Two small guide rollers carry the ends of a pool robot, each between the legs of an acetal fork. The axle stays fixed in the fork while the roller turns on it at about 195 rpm, under chlorinated water. Measured from the middle of the roller, the legs' inner faces lie at ±7.0 mm and their outer faces at ±13.8 mm; both have a 2.94 mm hole. The roller's bore is 3.2 mm and its hub reaches ±6.6 mm. Nothing may stand proud of the legs. A wet robot set down on one roller loads it with 50 N. Supply 100,000 a year, for pressing in from one side.

A headless pin with a knurl at one end is enough: Ø3 × 24 mm. It turns freely in the roller with 0.2 mm of clearance, is 0.06 mm larger over its shank than the holes in both legs, and reaches 5 mm into each. Less its tapered ends, it grips 4.5 mm of the far leg and 4.7 mm of the near one. Its ends stay 1.8 mm inside the outer faces.

Taken as a point load in the middle of the 14 mm span, 50 N gives 50 × 14 / 4 = 175 N·mm. The section modulus is 2.65 mm³, so the stress is 66 MPa, low for 316 stainless. That grade is chosen for the chlorinated water, and is passivated.

The pin is cropped from wire and pointed in one blow. The leading end tapers by 0.3 mm over 0.5 mm, to find the second hole after passing the roller. A knurl goes on the trailing end only. It bites into the near leg, while the roller and the far leg meet only the smooth shank. A pin smooth all along would hold only by its 0.06 mm of oversize, and acetal slowly relaxes under such a squeeze. The knurl has 20 straight ridges, which keep the pin from turning with the roller. They are rolled up to 3.15 mm across the crests, 0.21 mm more than the hole, and run from 0.5 to 4.5 mm short of the trailing end, all inside the leg.

The model, in build123d:

```python
"""Roller axle. Origin on the end that goes in first, z along the axle; the middle of the roller is at z = 12.
The knurl at the other end, from z = 19.5 to 23.5, lies inside the near leg."""

from build123d import *

AXLE_D = 3
AXLE_L = 24
AXLE_KNURL = (AXLE_L - 4.5, AXLE_L - 0.5)
KNURL_CREST, KNURL_ROOT, KNURL_RIDGES = 3.15, 2.85, 20  # diameters; rolling raises the ridges as far as it sinks the grooves
AXLE_PROFILE = [(0, 0), (AXLE_D / 2 - 0.3, 0), (AXLE_D / 2, 0.5), (AXLE_D / 2, AXLE_L - 0.3), (AXLE_D / 2 - 0.2, AXLE_L), (0, AXLE_L)]


def polygon(*corners):
    """Sketch through (x, y) corners; a third number rounds that corner."""
    with BuildSketch() as sketch:
        points = [c[:2] for c in corners]
        turn = sum(a[0] * b[1] - a[1] * b[0] for a, b in zip(points, points[1:] + points[:1]))
        Polygon(*(points if turn > 0 else points[::-1]), align=None)
        for x, y, radius in (c for c in corners if len(c) == 3):
            fillet(sketch.vertices().sort_by_distance((x, y, 0))[0], radius)
    return sketch.sketch.face()


def section(*corners):
    """Half section through (r, z) corners, to revolve about z."""
    return Plane.XZ * polygon(*corners)


def knurl_sketch():
    """Cross-section of the knurl: straight ridges with grooves between them."""
    corners = [Vector((KNURL_CREST, KNURL_ROOT)[k % 2] / 2, 0).rotate(Axis.Z, 180 * k / KNURL_RIDGES) for k in range(2 * KNURL_RIDGES)]
    return polygon(*[(c.X, c.Y) for c in corners])


with BuildPart() as part:
    revolve(section(*AXLE_PROFILE), Axis.Z)
    # the knurl takes the place of the shank's skin
    z0, z1 = AXLE_KNURL
    core = KNURL_ROOT / 2 - 0.1
    revolve(section((core, z0), (AXLE_D, z0), (AXLE_D, z1), (core, z1)), Axis.Z, mode=Mode.SUBTRACT)
    extrude(Pos(0, 0, z0) * knurl_sketch(), amount=z1 - z0, dir=(0, 0, 1))

result = part.part
```
